- Supports the servo that turns a robot's head, inside the torso.
- Datum: the pan axis at the level of the servo's foot.
- The servo's case stands on that level: 21.4 mm wide, from 30 mm ahead of the axis to 10 mm behind it. Its foot has two M3 threads, 6 mm deep, 23 mm ahead of the axis and 3 mm behind it.
- The chest plate's upright front face is 48 mm behind the axis. Its top edge is 6 mm below the datum and about 65 mm wide between rounded corners, and it widens downward. It is 12 mm aluminium and can be tapped from the front.
- Loads: a 50 N knock at the head's centre, 143 mm up, and 3 N m about the axis.
- One in each robot, 100 a year.

The servo needs a level shelf and the chest offers an upright wall, so this is an L. I mill it from a block of 6061-T6, which keeps its two faces square, and so the head upright. At this number a casting wouldn't pay.

The shelf is 54 mm wide, 80 mm long and 8 mm thick. A 50 N knock at 143 mm gives 7.2 N m, and the shelf bends at about 12 MPa. Two 3.4 mm holes take the servo's screws from below.

The upright leg reaches 32 mm below the datum, with two M5 screws 40 mm apart and 22 mm down, well onto the chest plate. They go in from the front, below the shelf. The inner corner has a radius of 8.5 mm, for a 16 mm cutter.

CAD program (CadQuery, mm):

```python
"""Neck bracket. The origin is the head's centre, on the pan axis 143 mm above the servo's foot; the front is toward -Y."""

import cadquery as cq

SIDES = (1, -1)
CLEAR = {2: 2.4, 2.5: 2.9, 3: 3.4, 4: 4.5, 5: 5.5, 6: 6.6, 8: 9, 10: 11}  # ISO 273 medium

HEAD_Y, HEAD_Z = 10, 1871
CHEST_Y = (58, 70)
NECK_BOLTS = [(side * 20, 1706) for side in SIDES]
SERVO_HIGH = 47
SERVO_FEET = (-3, 23)
PAN_HORN_Z = -96


def neck_bracket_holes():
    wall, shelf = CHEST_Y[0] - HEAD_Y, PAN_HORN_Z - SERVO_HIGH
    feet = (
        cq.Workplane("XY", origin=(0, 0, shelf))
        .pushPoints([(0, -x) for x in SERVO_FEET])
        .circle(CLEAR[3] / 2)
        .extrude(-8)
    )
    bolts = (
        cq.Workplane("XZ", origin=(0, wall, 0))
        .pushPoints([(x, z - HEAD_Z) for x, z in NECK_BOLTS])
        .circle(CLEAR[5] / 2)
        .extrude(8)
    )
    return feet, bolts


wall, shelf = CHEST_Y[0] - HEAD_Y, PAN_HORN_Z - SERVO_HIGH
bracket = (
    cq.Workplane("YZ")
    .polyline([(-32, shelf), (wall, shelf), (wall, shelf - 32), (wall - 8, shelf - 32), (wall - 8, shelf - 8), (-32, shelf - 8)])
    .close()
    .extrude(27, both=True)
    .edges(cq.selectors.NearestToPointSelector((0, wall - 8, shelf - 8)))
    .fillet(8.5)
)
for holes in neck_bracket_holes():
    bracket = bracket.cut(holes)

result = bracket
```
